A miniature check valve lets fresh air into a damper cylinder. This piece closes its ball chamber for good after the ball and spring have gone in. Depths are measured into the chamber from its open end.

- Chamber: 4.1 mm bore in a brass body 5.6 mm outside.
- Two side holes of 1.5 mm, centred at 2.5 mm depth, must stay open.
- Ball: 3.5 mm, its near side at 4.3 mm depth when shut, on a 2 mm throat.
- Spring: 2.4 mm outside, 2.1 mm inside, 3.8 mm free length, seven coils of 0.15 mm wire. It must stay centred, press lightly when the valve is shut, and never be crushed solid.
- Outside the open end there is 1 mm of room.
- The ball opens and shuts once per step.
- Make 3,000 a year; each knee has two.

The cap does three jobs: it shuts the chamber, seats the spring and limits the ball. One turned brass piece does them all.

A plug of 4.13 mm presses into the 4.1 mm bore and needs no thread or glue. It goes in 1.2 mm, which leaves the side holes free, since they begin at 1.75 mm. A flange 5.6 mm across and 0.8 mm thick sets the depth and fits the 1 mm of room outside.

From the plug's face a 1.8 mm pin stands up 1.8 mm inside the spring and centres it. The spring is then about 3.5 mm long with the valve shut, 0.3 mm shorter than free, so it closes the ball lightly.

The pin's end stops the ball after 1.3 mm of lift. That opens more area than the 2 mm throat has, and leaves the spring 2.1 mm, well off solid.

The part in OpenSCAD (millimetres):

```openscad
// Valve cap. Shuts ball and spring in; its pin carries the spring and stops the ball.
//
// The chamber's open end lies at z = -12, and the pin points up (+z) into the chamber.

$fn = 96;

PRESS = 0.03;
BUSH_LEAD = 0.3;
SEAT_L = 12;
SEAT_NOSE_D = 5.6;
VALVE_BORE = 4.1;
VALVE_CAP_T = 0.8;
VALVE_CAP_L = 1.2;
VALVE_PIN_D = 1.8;
VALVE_PIN_DEPTH = 9;
VALVE_CAP_DEPTH = SEAT_L - VALVE_CAP_L;

// A solid of revolution about z from its half section (r, z).
module turned(outline) {
    rotate_extrude()
        polygon(outline);
}

// Outline of a cap from its face to its flange; both are measured down from z = 0, not from the chamber's open end.
function cap_plug(face, end) =
    let (plug = (VALVE_BORE + PRESS) / 2)
    [
        [plug - BUSH_LEAD, -face],
        [plug, -face - BUSH_LEAD],
        [plug, -end],
        [SEAT_NOSE_D / 2, -end]
    ];

VALVE_CAP_OUTLINE = concat(
    [
        [VALVE_PIN_D / 2, -VALVE_PIN_DEPTH],
        [VALVE_PIN_D / 2, -VALVE_CAP_DEPTH]
    ],
    cap_plug(VALVE_CAP_DEPTH, SEAT_L)
);

end = -SEAT_L - VALVE_CAP_T;

turned(concat(
    [[0, -VALVE_PIN_DEPTH]],
    VALVE_CAP_OUTLINE,
    [[SEAT_NOSE_D / 2, end], [0, end]]
));
```
